In a toy robot's gripper, 50,000 a year, a small motor closes the jaws through a clutch that must slip when a child forces them, and this pinion is its driven half. It turns and slides on a stem, 4.2 mm across at its foot and narrowing upward by 0.6 degrees a side, above a driving disc 14.4 across whose top is the datum and carries twelve radial ridges, 0.55 high between radii 4 and 7, with flanks of 24 degrees; a spring, 5.4 inside and 7 outside, presses down on it with 19 N at a height of 11.5. It drives a gear of module 1 with 22 teeth and an outer radius of 12.15, on an axis 17.25 away, whose teeth start at a height of 3.5, at a reduction of about 1.8 to 1; the clutch may pass up to 188 N mm before it slips.

A ratio of 1.8 against 22 teeth gives twelve teeth.

The underside carries the matching ridges on a flange 14.8 across. The flange ends 2.3 above the datum. When the pinion climbs by 0.55 it is still 0.65 below the gear's teeth.

The teeth are shifted outward by 0.25 mm, which thickens their roots and fits the 17.25 mm axis distance. At 188 N mm a tooth carries about 31 N, some 15 MPa at its root, which is light for PA6. The upper 1.2 mm of the teeth tapers, so the gear finds its way in at assembly.

The bore, 4.4 at its lower end, narrows with the stem to 4.17 at its top, where the stem is 3.96, and so leaves 0.2 of play for sliding all along. I mould it in one piece, parted at the flange, clear of the teeth.

The model, in FreeCAD:

```python
"""Pinion. z = 0 lies 10.7 below the top of the driving disc."""

import math
import FreeCAD as App
import Part
from FreeCAD import Vector

DRAFT = 1
FINE_DRAFT = 0.6  # ribs, bosses, bores and notches
PLAY = 0.2
BORE_LEAD = 0.3
MODULE = 1
GEAR_TEETH = 22
BACKLASH = 0.15
DEDENDUM = 1.4
STRAIGHT_TEETH = 8
TOOTH_LEAD = 0.2
PINION_TEETH, PINION_SHIFT = 12, 0.25
CRANK_ANGLE = 17
GRIP_BOX_Z, GRIP_BOX_ANGLE = 57.5, 78
DOGS, DOG_HEIGHT, DOG_R, DOG_CREST = 12, 0.55, (4, 7), 2  # the crest in degrees; the flanks slope at 24 degrees
CLUTCH_D = 14.4
CLUTCH_FACE = 68.2
STEM_D = 4.2
PINION_FLANGE = 70.5
PINION_TOP = 79.7
UP = Vector(0, 0, 1)


def pin(start, d, length, draft=FINE_DRAFT):
    """A round pin, boss or bore of diameter d at start, narrowing upwards by draft."""
    return Part.makeCone(d / 2, d / 2 - length * math.tan(math.radians(draft)), length, start)


def mouth(start, d, lead=BORE_LEAD):
    """The lead-in chamfer at the mouth of a bore."""
    return Part.makeCone(d / 2 + lead, d / 2 - lead, 2 * lead, start)


def gear_wire(teeth, z, thin=0, shift=0, addendum=1, turn=0):
    """Involute teeth of 20 degrees; thin comes off each flank."""
    pitch, pressure = MODULE * teeth / 2, math.radians(20)
    base, root, tip = pitch * math.cos(pressure), pitch - MODULE * (DEDENDUM - shift) - thin, pitch + MODULE * (addendum + shift) - thin
    thickness = MODULE * (math.pi / 2 + 2 * shift * math.tan(pressure)) - BACKLASH - 2 * thin

    def flank(r, k, way):
        roll = math.acos(min(base / r, 1))
        half = thickness / (2 * pitch) + math.tan(pressure) - pressure - math.tan(roll) + roll
        angle = math.radians(turn + 360 * k / teeth) + way * half
        return Vector(r * math.cos(angle), r * math.sin(angle), z)

    middle = (base + tip) / 2
    edges = []
    for k in range(teeth):
        edges += [
            Part.LineSegment(flank(root, k, -1), flank(base, k, -1)).toShape(),
            Part.Arc(flank(base, k, -1), flank(middle, k, -1), flank(tip, k, -1)).toShape(),
            Part.LineSegment(flank(tip, k, -1), flank(tip, k, 1)).toShape(),
            Part.Arc(flank(tip, k, 1), flank(middle, k, 1), flank(base, k, 1)).toShape(),
            Part.LineSegment(flank(base, k, 1), flank(root, k, 1)).toShape(),
            Part.LineSegment(flank(root, k, 1), flank(root, (k + 1) % teeth, -1)).toShape(),
        ]
    return Part.Wire(edges)


def toothed(teeth, low, top, **form):
    """Straight teeth, whose upper ends taper so that the mating gear finds its way in."""
    sections = [gear_wire(teeth, z, thin, **form) for z, thin in ((low, 0), (low + STRAIGHT_TEETH, 0), (top, TOOTH_LEAD))]
    return Part.makeLoft(sections, True, True)


def dogs(z):
    """A crown of ridges below z with a flank to either side and open ends. Two such crowns mesh all round, and ride over each other when the jaws are forced."""
    foot = 180 / DOGS - DOG_CREST / 2
    profile = [(-foot, 0), (foot, 0), (DOG_CREST / 2, DOG_HEIGHT), (-DOG_CREST / 2, DOG_HEIGHT)]
    ends = []
    for r in (DOG_R[0], DOG_R[1] * math.cos(math.radians(foot))):
        points = [Vector(r, r * math.tan(math.radians(angle)), z - rise) for angle, rise in profile]
        ends.append(Part.makePolygon(points + points[:1]))
    dog = Part.makeLoft(ends, True, True)
    return [dog.rotated(Vector(0, 0, 0), UP, (180 + 360 * k) / DOGS) for k in range(DOGS)]


PINION_TURN = (-90 - GRIP_BOX_ANGLE - (90 / GEAR_TEETH - CRANK_ANGLE + 180 / GEAR_TEETH - 90) * GEAR_TEETH / PINION_TEETH) % (360 / PINION_TEETH)

face, flange, top = CLUTCH_FACE + DOG_HEIGHT - GRIP_BOX_Z, PINION_FLANGE - GRIP_BOX_Z, PINION_TOP - GRIP_BOX_Z
start = Vector(0, 0, face)
pinion = pin(start, CLUTCH_D + 0.4, flange - face, 2 * DRAFT).multiFuse(dogs(face))
pinion = pinion.fuse(toothed(PINION_TEETH, flange, top, shift=PINION_SHIFT, turn=PINION_TURN)).removeSplitter()
pinion = pinion.cut(pin(start, STEM_D + PLAY, top - face)).cut(mouth(start, STEM_D + PLAY))

result = pinion
Part.show(result)
```
